- Keeps a robot's battery box from sliding out of its two rails, one at each rail's open end. 80 a year.
- Datum: the fixing screw, an M4 thread in the rail's end face. Distances run toward the box, and up.
- The box's flange ends 0.5 behind that face. It lies 1.5 to 3.5 above the screw, and covers 11.5 to 19 from it on one rail, and 10.5 to 25 on the other, mirrored.
- A side panel's lower edge lies 5 above the screw's centre, and reaches from 1 behind the rail's end face to 2 in front of it. Tyres turn 17 below the screw.
- In an emergency stop the 44 kg box pushes with up to 170 N, shared by both.
- It is taken off at every battery change, with one hand tool. Floor dirt.

The flange has to be caught up to 19 from the screw, so the tab reaches exactly that far on one side and 5 on the other. It is a flat plate, 24 x 16 x 3, with one 4.5 hole, laser-cut from mild steel and blackened. Being flat, it turns over to suit the mirrored rail.

One screw alone would let it swing aside. Its top edge therefore stands 4.7 above the screw, 0.3 under the panel's edge. Its corners are farther from the screw than the panel is, so it can't swing aside either way until the screw has backed out by 2, about three turns. The panel laps no more of its thickness than that.

Each latch takes 85 N, about 15 from the screw. Beyond the washer that bends the plate with about 1 N m, or 40 MPa over 16 x 3. The lower edge ends 11.3 below the screw, clear of the tyres.

CAD program (CadQuery, mm):

```python
"""Battery latch."""

import cadquery as cq

CLEARANCE = {2.5: 2.9, 3: 3.4, 4: 4.5, 5: 5.5, 6: 6.6}

SLIDE_H = 10
SLIDE_SCREWS = {-1: 19, 1: 25}
LATCH_W, LATCH_H, LATCH_T, LATCH_DROP = 24, 16, 3, 0.3

# A tab that closes the mouth of a rail; the origin is its screw, at mid-thickness, with the box toward -x and up toward +y.
# The side panel above its top edge keeps it from turning.
latch = (
    cq.Workplane("XY")
    .box(LATCH_W, LATCH_H, LATCH_T)
    .edges("|Z")
    .fillet(1.5)
    .translate((LATCH_W / 2 - SLIDE_SCREWS[-1], SLIDE_H / 2 - LATCH_DROP - LATCH_H / 2, 0))
)

screw = cq.Workplane("XY").circle(CLEARANCE[4] / 2).extrude(LATCH_T, both=True)

result = latch.cut(screw)
```
